Sixteen lines pass a robot's waist, which turns 175° either way, and on each side of that joint a grip must keep them from turning or sliding in a metal plate 8 mm thick with a 36 mm bore, open on one side by a 17 mm slot. From the bore's centre, a 4 mm line lies in the middle; eight lie on a 5.6 mm radius at −138°, −90°, −42° (4.5 mm) and 3°, 46.5°, 90°, 133.5°, 177° (4 mm); the others are 6.5 mm at (−10, −3), 5.5 at (10.5, 0), 4.5 at (8.6, −5), 4 at (−10.5, 2.5), (8.5, 4.6) and (−7.7, 5.4), and 3 at (−7, −6.8). Each robot takes two, 600 a year, fitted to lines already laid, where grease may reach them.

The grip comes from squeeze: a 37 mm rubber disc goes into the 36 mm bore and closes on the lines. NBR stands the grease, and cutting from 8 mm sheet matches the plate's thickness.

The lines lie too close for a hole each, so one window follows the outline of the whole bundle. Its lobed shape also keeps the bundle from turning in the rubber, which a round hole would not. The outermost line, 6.5 mm thick and 10.4 mm from the centre, reaches a radius of 13.7 mm, so at least 4.8 mm of rubber remains round it.

The disc alone does not hold the middle line. Between it and the eight round it lie 1.35 to 1.6 mm of air, and these eight close in by only about 0.1 mm before they touch one another, so it could still slide and turn. A slit collar of the same NBR, 4 mm inside and 7.5 mm outside, therefore goes on the middle line before the disc. Its 1.75 mm wall is 0.15 to 0.4 mm thicker than the air, so all eight lines press on it. The eight lines lie at most 0.15 mm apart and leave no room for a web from collar to disc, so the collar is a loose piece of its own, one for each disc. It is cut from the window's waste, 8 mm thick like the disc, and takes no more sheet.

Since the lines cannot be threaded through, a 1 mm slit leads from the window to the rim. The disc is opened over the bundle and then pushed into the plate, whose own slot has let the lines in.

The part in OpenSCAD (millimetres):

```openscad
// Grommet.

$fn = 192;

eps = 0.01;

function polar(radius, angles) = [for (a = angles) radius * [cos(a), sin(a)]];
function lane(at, d) = [at[0], at[1], d];

CUSHION_T = 8;
BUNG_SQUEEZE = 1;
SLIT = 1;
GUIDE_BORE = 36;

// thin-walled FEP cores in a low-friction sleeve, as in hollow wrists
POWER_D = [6.5, 6.5, 5.5, 4.5, 4.5, 4.5];  // axes 1 to 6
ENCODER_D = 4;
AIR_D = 4;
SIGNAL_D = 4.5;
EARTH_D = 3;

// eight lines round a ninth go on to the forearm; those beside them end at the motors of axes 2 to 4
RING = polar(5.6, [-138, -90, -42, 3, 46.5, 90, 133.5, 177]);

// axes 2 to 6
POWER_LANES = [
    lane([-10, -3], POWER_D[1]),
    lane([10.5, 0], POWER_D[2]),
    lane([8.6, -5], POWER_D[3]),
    lane(RING[0], POWER_D[4]),
    lane(RING[2], POWER_D[5])
];
ENCODER_LANES = [for (at = [[-10.5, 2.5], [8.5, 4.6], [-7.7, 5.4], RING[7], RING[3]]) lane(at, ENCODER_D)];
AIR_LANES = [for (at = [RING[6], RING[5], [0, 0], RING[4]]) lane(at, AIR_D)];
USER_LANE = lane(RING[1], SIGNAL_D);
EARTH_LANE = lane([-7, -6.8], EARTH_D);

// The lines that are in the harness on its way to the motor of axis 2.
lines = concat(POWER_LANES, ENCODER_LANES, [USER_LANE], AIR_LANES, [EARTH_LANE]);

// The outline of lines that lie together, and a slit along Y by which the rubber opens round them.
// The plate's bore squeezes it onto them.
module bundle_window(lines, slit, reach = 1.5) {
    offset(r = -reach)
        for (l = lines)
            translate([l[0], l[1]])
                circle(d = l[2] + 2 * reach);
    translate([-SLIT / 2, -slit])
        square([SLIT, slit]);
}

// The middle line's slit collar, 4 inside and 7.5 outside, is a piece of its own, cut from the window's waste.
difference() {
    cylinder(d = GUIDE_BORE + BUNG_SQUEEZE, h = CUSHION_T);
    translate([0, 0, -eps])
        linear_extrude(height = CUSHION_T + 2 * eps)
            bundle_window(lines, GUIDE_BORE);
}
```
